A cemented doublet in a microscope objective is shifted sideways at assembly, by up to 0.1 mm each way, to cancel the coma left by small errors elsewhere, and this piece carries it. It lies in a barrel's 22 mm bore between two flat metal rings, one at its front end (the datum, 19.8 to 21.6 mm across) and one at 9.0 (18 to 21.6), which clamp it with 110 N; pins reach it through 2.5 mm holes on four sides, centred 2.5 behind the datum, give or take 0.5 as the focus is set beforehand, and adhesive then fills those holes. The doublet is 19 across, its front face is convex with a radius of 20.7 and its crown at 0.5, and its rear crown lies at 8.5; no clamping load may reach it. Yearly need: 5,000.

Sideways freedom comes from the outside diameter: 21.8 in a 22 mm bore gives at least 0.1 each way. The clamped end faces hold the setting by friction, 2 × 0.16 × 110 = 35 N, until the adhesive locks it.

The seat is the edge of an 18 mm hole, 2.56 from the front. The wall is 1.9 thick ahead of it and 1.2 behind, so at mid-focus the pins are centred just within the thick end. At the far end of the focus travel they are centred 3.0 from the front, 0.44 behind it, but pins that fill their holes still overlap it by 0.8. The doublet's convex face can be rolled true on this edge.

The 19.4 lens bore leaves 0.2 a side for silicone, which enters through four countersunk 1.2 mm holes behind the pins. Both ends stand 0.5 beyond the glass, so the clamp bears on metal only.

It is turned from brass C360, with seat, bore and outside in one chucking, then blackened.

The model, in CadQuery:

```python
"""Third cell. Its mouth, the open rear end, is at z = 0; the datum, its front end, is at z = 9."""

from math import copysign, sqrt
import cadquery as cq

EDGE = 0.2  # broken edges
NOSE_LIP_T = 1.1
BORE_D = 22
FRONT_FLINT = (0, 4, 23.2)
FRONT_CROWN = (FRONT_FLINT[2], 6, -25.8)
MENISCUS = (14.8, 6, 12)
MIDDLE_FLINT = (20.7, 2, 13)
MIDDLE_CROWN = (MIDDLE_FLINT[2], 6, -87.3)
SHORT_AIR, LONG_AIR = 1, 20  # between the groups, on the axis
LENS_D = 19
FRONT_FLINT_AT = NOSE_LIP_T + 0.2  # the lip clears the glass
FRONT_CROWN_AT = FRONT_FLINT_AT + FRONT_FLINT[1]
MENISCUS_AT = FRONT_CROWN_AT + FRONT_CROWN[1] + SHORT_AIR
MIDDLE_FLINT_AT = MENISCUS_AT + MENISCUS[1] + LONG_AIR
MIDDLE_CROWN_AT = MIDDLE_FLINT_AT + MIDDLE_FLINT[1]
REAR_FLINT_AT = MIDDLE_CROWN_AT + MIDDLE_CROWN[1] + SHORT_AIR
FLOATING_D = BORE_D - 0.2  # the third cell is pushed sideways to null coma
SEAT_D = 18
LENS_GUARD = 0.5  # a cell stands this far beyond the face on its seat
BOND = 0.2  # a side: the silicone swells with heat as fast as the gap between brass and glass opens
GLUE_HOLES, GLUE_HOLE_D, GLUE_SINK_D = 4, 1.2, 1.6  # the silicone is injected through them
GLUE_FROM_SEAT = 3
THIRD_CELL_AT = MIDDLE_FLINT_AT - LENS_GUARD
REAR_CELL_AT = REAR_FLINT_AT - LENS_GUARD


def sag(radius, d):
    """How far a lens face at diameter d lies behind its vertex."""
    return radius - copysign(sqrt(radius**2 - d**2 / 4), radius) if radius else 0


def cell_sizes(d, length, lens_d, radius, glue_from_seat=GLUE_FROM_SEAT):
    """A cell whose seat takes a convex face of this radius. Seat and glue holes are measured from its mouth."""
    seat = round(length - LENS_GUARD - sag(abs(radius), SEAT_D), 2)
    return d, length, lens_d + 2 * BOND, seat, seat - glue_from_seat


THIRD_CELL = cell_sizes(FLOATING_D, REAR_CELL_AT - THIRD_CELL_AT, LENS_D, MIDDLE_FLINT[0])

d, length, bore, seat, glue = THIRD_CELL

cell = (
    cq.Workplane("XY")
    .circle(d / 2)
    .extrude(length)
    .edges("%CIRCLE")
    .chamfer(EDGE)
    .cut(cq.Workplane("XY").circle(bore / 2).extrude(seat))
    .cut(cq.Workplane("XY").circle(SEAT_D / 2).extrude(length))
    .faces("<Z")
    .edges(cq.selectors.RadiusNthSelector(0))
    .chamfer(EDGE)
)

glue_hole = (
    cq.Workplane("YZ", origin=(d / 2, 0, glue))
    .circle(GLUE_HOLE_D / 2)
    .extrude(-d / 4)
    .union(
        cq.Workplane("XZ", origin=(d / 2, 0, glue))
        .polyline([(0, 0), (0, GLUE_SINK_D / 2), (-GLUE_SINK_D / 2, 0)])
        .close()
        .revolve(360, (0, 0), (1, 0))
    )
)
for k in range(GLUE_HOLES):
    cell = cell.cut(glue_hole.rotate((0, 0, 0), (0, 0, 1), 360 / GLUE_HOLES * k))

result = cell
```
